A block sensor tells the carriage where home is. It needs something behind it to bring it out under the steel plate that trips it.

The datum is the side face of the bed's beam, and the line of the slot in that face. The slot is 8 mm wide and takes M5 nuts. The flat face runs from 45 mm below the line to 15 mm above it. The sensor is 56 mm wide and 28 mm deep. Two M5 screws go right through it, 18 mm either side of its middle, on the slot's line. Its middle should stand 28 mm off the beam, within 2 mm, in line with our other sensors.

The sensor weighs 130 g and carries no other load. Water runs down the beam. Five a year.

Half the sensor's depth is 14 mm, so a 15 mm spacer puts its middle 29 mm off the beam, inside the tolerance.

The spacer is a plate, 56 mm long like the sensor and 24 mm high. At 12 mm either side of the slot's line, it stays on the beam's flat face. Two 5.5 mm holes, 36 mm apart, let the sensor's own screws pass through to the nuts in the slot, so the spacer needs no fixing of its own.

The load is negligible, so material follows from the place: 6061 aluminium, anodised, suits the wet beam. The outline is laser-cut with 2 mm corners. The holes are drilled in a jig, because in 15 mm plate a drilled hole is straighter than a cut one.

The part in build123d (millimetres):

```python
"""Switch spacer. It lies flat: z = 0 is the face against the beam, y = 0 is the slot's line, and y points up the beam."""

from collections import namedtuple
from functools import cache
from build123d import *

X, Y, Z = Vector(1, 0, 0), Vector(0, 1, 0), Vector(0, 0, 1)
CLEARANCE = {3: 3.4, 4: 4.5, 5: 5.5, 6: 6.6, 8: 9, 10: 11}
COUNTERBORE = {3: 6.5, 4: 8, 5: 9.5, 6: 11, 8: 14}
HOME_SWITCH = (56, 28, 62)
SWITCH_SPACER = (56, 24, 15)
Bore = namedtuple("Bore", "at way d depth screw thread through sink cone ream", defaults=(0, 0, True, None, 0, False))


def place(at=(0, 0, 0), x=None, z=Z):
    """A place whose own z and x axes point as given."""
    return Plane(origin=at, x_dir=x or (X if abs(z.X) < 0.5 else Y), z_dir=z).location


def plain(d, points, way, depth, **more):
    return [Bore(Vector(p), way, d, depth, **more) for p in points]


def clear(m, points, way, depth, sink=0, **more):
    """Clearance holes for screws of size m, counterbored so deep."""
    return plain(CLEARANCE[m], points, way, depth, screw=m, sink=(COUNTERBORE[m], sink) if sink else None, **more)


def spun(outline, mode=Mode.ADD):
    """Revolves an outline of (radius, z) points about z."""
    with BuildSketch(Plane.XZ) as half:
        Polygon(*outline, align=None)
    return revolve(half.sketch, Axis.Z, mode=mode)


@cache
def hole_shape(d, depth, screw, thread, through, sink, cone):
    steps = [(screw / 2, 0), (screw / 2, -thread), (d / 2, -thread)] if thread else [(d / 2, 0)]
    if sink:
        steps = [(sink[0] / 2, 0), (sink[0] / 2, -sink[1]), (d / 2, -sink[1])]
    if cone:
        steps = [(cone / 2, 0), (d / 2, (d - cone) / 2)]
    tip = [(0, -depth)] if through else [(0, -depth - 0.3 * d)]
    wall = steps[:2] if thread == depth else steps + [(d / 2, -depth)]
    with BuildPart() as hole:
        spun([(0, 0), *wall, *tip])
    return hole.part.solid()


def drill(holes):
    """Cuts a list of holes into the piece that is being built."""
    if holes:
        add([place(h.at, z=-h.way) * hole_shape(*h[2:9]) for h in holes], mode=Mode.SUBTRACT)


def plate(size, holes, radius=2):
    with BuildPart() as flat:
        with BuildSketch():
            RectangleRounded(size[0], size[1], radius)
        extrude(amount=size[2])
        drill(holes)
    return flat.part


HOME_HOLES = clear(5, [(x, -HOME_SWITCH[1], 0) for x in (-18, 18)], Y, HOME_SWITCH[1])
SWITCH_SPACER_HOLES = clear(5, [(h.at.X, 0, SWITCH_SPACER[2]) for h in HOME_HOLES], -Z, SWITCH_SPACER[2])
holes = SWITCH_SPACER_HOLES

result = plate(SWITCH_SPACER, holes)
```
